- Left wall of an indoor robot's base; 60 a year. From centreline (x), rearward (y), floor (z), mm. Outer face x 136.
- Floor pan: top z 44.6; M4 at x 124, y −70, 40, 82. Deck: underside z 255; M4 at x 124, y −26, 8, 121.
- Threaded tray: M4 at z 112, y 55, 162. Threaded shelf: z 215.4, y 10, 80.
- Nose cover: 45° face, M4 at x 127, y −101, z 190.
- Wheel bearing: 36 pilot at y −45, z 97.5; four M4 on 46 circle, at 45° to the level. Drive posts, M4, y/z: 16/89.5, −14/80.5, −37/136.5. A 4 mm plate backs both.
- Wheel load: 120 N at x 164, 60 N sideways at the floor.
- Door: edge x 109. Its hinges: M3 on plane y 190, x 117, z 112, 138, 167, 193.
- Sockets: 56 x 20 at y 118, z 146, with M3 34.5 to either side; 44-way D-sub at y 46, z 232.
- Taken: above z 203.4 outside y −40 to 132; below z 91 behind y 98 and ahead of y −88.4.
- Batteries inside need air.

Nearly every neighbour meets this wall at a right angle, so one folded sheet can carry them all. I use 1.6 mm 5052-H32, laser-cut, bent and powder-coated.

Flanges 20 mm wide turn inward onto the pan and under the deck. A wider one at the rear takes the hinges, and a tab bent 45 degrees lies behind the nose. M4 would find only two turns of thread in 1.6 mm, so these flanges have 5.4 mm holes for pressed-in nuts, and 4.2 mm ones for M3. Tray and shelf bring their own threads and get plain 4.5 mm holes.

The wheel puts 120 x 0.028 + 60 x 0.0975 = 9.2 N m into the wall. Round the bearing the sheet isn't asked to carry that alone: it is clamped between the bearing's flange and the 4 mm plate. Past the plate's edge it is. Held by the pan and the shelf's screws, 171 mm apart, it takes (120 x 0.028 + 60 x 0.045) / 0.171 = 35 N at the shelf, and 60 + 35 = 95 N at the pan. That makes 35 x 0.071 = 2.5 N m at the plate's top edge and 95 x 0.023 = 2.2 N m at its lower one. Over the plate's 95 mm width the larger gives 62 MPa, about a third of the sheet's yield. Its 36.3 mm hole lets the pilot through.

The outline steps in at both ends to clear the taken spaces. Four 44 x 5 mm slots let air through.

The part in build123d (millimetres):

```python
"""Left side."""

import math
from build123d import *

T, BEND_R = 1.6, 2  # body sheet and its inner bend radius
SETBACK = T + BEND_R
FLANGE, FLANGE_HOLE = 20, 12  # a screwed flange and its hole, from the outer face
CLEAR = {2: 2.4, 3: 3.4, 4: 4.5, 5: 5.5, 6: 6.6}
CLINCH_HOLE = {3: 4.2, 4: 5.4, 5: 6.4}
SHELL_B = dict(nose=38.4, rear=41.3, cutout=44.3, pitch=47)
D_HIGH, D_SLOPE, D_CORNER = dict(nose=7.9, rear=10.7, cutout=13), 10, 2.1
HALF = 136  # half width over the side plates
PAN_Z = 44.6
PAN_REAR = 100
NOSE_Y, NOSE_HALF, NOSE_CORNER_Y = -146, 82, -92
TAIL_Y, DOOR_HALF = 190, 109  # the door's outer face, and half its width
BAND_Z, BAND_H = 205, 50
DECK_T = 3
DECK_UNDER = BAND_Z + BAND_H
DECK_Z = DECK_UNDER + DECK_T
SHELF_UNDER = BAND_Z - T
VENT, SIDE_VENTS = (44, 5), [(y, z) for y in (12, 156) for z in (184, 194)]  # air for the computer and the batteries
PORTS, PORTS_BODY, PORTS_AT = (78, 28, 1.5), (56, 20, 14), (118, 146)  # the computer's monitor, keyboard and network sockets
LOOM_SOCKET_Z = 232  # each upright plugs into its side plate under the wheel guard
FRONT_RING_Y = -40
REAR_RING_Y = 132
GUARD_Y = (FRONT_RING_Y + REAR_RING_Y) / 2
TRAY_UNDER = 100
HINGE_X = DOOR_HALF + 0.5
HINGE_Z = (125, 180)
LATCH_AT = (-121, 152)
LATCH_NUT_HOLE = 7.5
TYRE_D = 195
AXLE_Y, AXLE_Z = -45, TYRE_D / 2  # the axle lies 95 ahead of the centre of mass
HOUSING_D = 36
HOUSING_PCD = 46
DRIVE_POSTS = ((61, -8), (31, -17), (8, 39))
CARRIER_UNDER = 88
CARRIER_T = 3
CARRIER_Z = CARRIER_UNDER + CARRIER_T
LEFT, RIGHT, FRONT, BACK, UP, DOWN = (Vector(*v) for v in ((1, 0, 0), (-1, 0, 0), (0, -1, 0), (0, 1, 0), (0, 0, 1), (0, 0, -1)))
CUT = Mode.SUBTRACT
BASED = (Align.CENTER, Align.CENTER, Align.MIN)


def outline(*corners):
    """A polygon; a third number rounds that corner."""
    with BuildSketch() as flat:
        turn = sum(a[0] * b[1] - a[1] * b[0] for a, b in zip(corners, corners[1:] + corners[:1]))
        Polygon(*[c[:2] for c in (corners if turn > 0 else corners[::-1])], align=None)
        for x, y, radius in (c for c in corners if len(c) == 3):
            fillet(flat.vertices().sort_by_distance((x, y, 0))[0], radius)
    return flat.sketch


def symmetric(*corners):
    """The corners on +x, and their images."""
    return [*corners, *[(-c[0], *c[1:]) for c in corners[::-1] if c[0]]]


def parallel(path, by):
    """The path moved to its left."""
    normals = [Vector(a[1] - b[1], b[0] - a[0]).normalized() for a, b in zip(path, path[1:])]
    shifts = [(m + n) * (by / (1 + m.dot(n))) for m, n in zip(normals[:1] + normals, normals + normals[-1:])]
    return [(p[0] + s.X, p[1] + s.Y) for p, s in zip(path, shifts)]


def folded(*path, t=T, r=BEND_R):
    """The section of a folded sheet that lies to the left of the path."""
    near, far = list(path), parallel(path, t)
    for k, (a, b, c) in enumerate(zip(path, path[1:], path[2:]), 1):
        leftward = (b[0] - a[0]) * (c[1] - b[1]) > (b[1] - a[1]) * (c[0] - b[0])
        near[k], far[k] = (*near[k], r + t * leftward), (*far[k], r + t * (not leftward))
    return outline(*near, *far[::-1])


def slab(sketch, axis, start, end, mode=Mode.ADD):
    """Extrudes a sketch between two places on an axis; the sketch's axes are the other two, in order."""
    plane, way = {"x": (Plane.YZ.offset(start), LEFT), "y": (Plane.XZ.offset(-start), BACK), "z": (Plane.XY.offset(start), UP)}[axis]
    extrude(plane * sketch, abs(end - start), way if end > start else -way, mode=mode)


def rods(seats, d, start, end, mode=Mode.ADD):
    """A cylinder on the axis of each seat."""
    with Locations(*[at * Pos(0, 0, min(start, end)) for at in seats]):
        Cylinder(d / 2, abs(end - start), align=BASED, mode=mode)


def holes(seats, d, depth=8):
    rods(seats, d, 0.5, -depth, CUT)


def d_shape(shell, part, grown=0):
    """The nose, rear shell or cut-out of a D-subminiature socket; its length is taken over the rounded corners."""
    slope, high, radius = math.radians(D_SLOPE), D_HIGH[part] / 2 + grown, D_CORNER + grown
    half = shell[part] / 2 + grown + radius * (1 / math.tan(math.pi / 4 - slope / 2) - 1)
    return outline(*symmetric((half - 2 * high * math.tan(slope), -high, radius), (half, high, radius)))


def d_cutouts(seats, shell, wall):
    with BuildSketch() as flat:
        add(d_shape(shell, "cutout"))
        SlotCenterToCenter(shell["pitch"], 3.2)
    for at in seats:
        extrude(at * flat.sketch, wall, -out_of(at), mode=CUT)


def seat(x, y, z, out=UP):
    """Where a screw's head or a fitting sits, with its z pointing out of the work."""
    level = UP.cross(out) if abs(out.Z) < 0.99 else LEFT
    return Location(Plane((x, y, z), level, out))


def pair(x, y, z, out=UP):
    return [seat(x, y, z, out), seat(-x, y, z, Vector(-out.X, out.Y, out.Z))]


def circle_of(count, d, start=0):
    return [(d / 2 * math.cos(a), d / 2 * math.sin(a)) for a in (math.radians(start + k * 360 / count) for k in range(count))]


def on(frames, seats):
    return [frame * at for frame in frames for at in seats]


def facing(angle):
    """The level direction that is so many degrees to the left of straight ahead."""
    return Vector(math.sin(math.radians(angle)), -math.cos(math.radians(angle)), 0)


def out_of(at):
    return Plane(at).z_dir


HINGES = [seat(HINGE_X, TAIL_Y, z, BACK) for z in HINGE_Z]
PORT_PANEL = seat(HALF, *PORTS_AT, LEFT)


def nose_seat(x, z):
    """A place on one of the nose's slanted faces."""
    return seat(x, NOSE_Y + abs(x) - NOSE_HALF, z, facing(math.copysign(45, x)))


FLANGE_X = HALF - FLANGE_HOLE
PAN_SCREWS = [at for y in (-70, 40, 82) for at in pair(FLANGE_X, y, PAN_Z - T, DOWN)]
NOSE_SCREWS = [nose_seat(s * 127, 190) for s in (1, -1)]
TRAY_SCREWS = [at for y in (55, 162) for at in pair(HALF, y, TRAY_UNDER + FLANGE_HOLE, LEFT)]
SHELF_SIDE_SCREWS = [at for y in (10, 80) for at in pair(HALF, y, SHELF_UNDER + FLANGE_HOLE, LEFT)]
LOOM_SOCKETS, PORT_SCREWS = pair(HALF, GUARD_Y, LOOM_SOCKET_Z, LEFT), on([PORT_PANEL], pair(PORTS[0] / 2 - 4.5, 0, PORTS[2]))
DECK_SCREWS = [at for y in (-26, 8, 121) for at in pair(FLANGE_X, y, DECK_Z)]
HINGE_HOLES = {s: [seat(s * 7.5, y, 1) for y in (-13, 13)] for s in (-1, 1)}  # frame leaf, door leaf
drive = 1

tab_y = NOSE_CORNER_Y + T * math.sqrt(2)  # the front tab lies inside the nose
front, rear, low = tab_y + SETBACK * math.tan(math.pi / 8), TAIL_Y - SETBACK, CARRIER_Z + 0.3
top, step = SHELF_UNDER - 0.3, PAN_REAR - T - 0.5
with BuildPart() as side:
    slab(outline((front, PAN_Z + SETBACK), (step, PAN_Z + SETBACK), (step, low), (rear, low), (rear, top), (REAR_RING_Y - 0.5, top),
                 (REAR_RING_Y - 0.5, DECK_UNDER - SETBACK), (FRONT_RING_Y + 0.5, DECK_UNDER - SETBACK), (FRONT_RING_Y + 0.5, top), (front, top)), "x", HALF - T, HALF)
    slab(folded((HALF - FLANGE, PAN_Z), (HALF, PAN_Z), (HALF, PAN_Z + FLANGE)), "y", front + 4, step - 4)
    slab(folded((HALF, DECK_UNDER - FLANGE), (HALF, DECK_UNDER), (HALF - FLANGE, DECK_UNDER)), "y", FRONT_RING_Y + 0.5, REAR_RING_Y - 0.5)
    slab(folded((HALF - 17, tab_y - 17), (HALF, tab_y), (HALF, tab_y + FLANGE)), "z", low, top)
    slab(folded((HALF, TAIL_Y - FLANGE), (HALF, TAIL_Y), (DOOR_HALF + 1, TAIL_Y)), "z", TRAY_UNDER + 0.5, top)
    holes(PAN_SCREWS + DECK_SCREWS + NOSE_SCREWS, CLINCH_HOLE[4])
    holes(TRAY_SCREWS + SHELF_SIDE_SCREWS, CLEAR[4])
    d_cutouts(LOOM_SOCKETS[:1], SHELL_B, T)
    holes([seat(HALF, AXLE_Y + y, AXLE_Z + drive * z, LEFT) for y, z in (*circle_of(4, HOUSING_PCD, 45), *DRIVE_POSTS)], CLEAR[4], 2)
    holes([seat(HALF, AXLE_Y, AXLE_Z, LEFT)], HOUSING_D + 0.3, 2)
    with BuildSketch(Plane.YZ.offset(HALF - T)):
        with Locations(*SIDE_VENTS):
            SlotOverall(*VENT)
    extrude(amount=T, mode=CUT)
    if drive > 0:
        holes(on(HINGES, HINGE_HOLES[-1]) + PORT_SCREWS, CLINCH_HOLE[3])
        with BuildSketch(Plane(PORT_PANEL)):
            RectangleRounded(PORTS_BODY[0] + 0.6, PORTS_BODY[1] + 0.6, 2)
        extrude(amount=-T, mode=CUT)
    else:
        holes([seat(-LATCH_AT[0], TAIL_Y, LATCH_AT[1], BACK)], LATCH_NUT_HOLE)

result = side.part
```
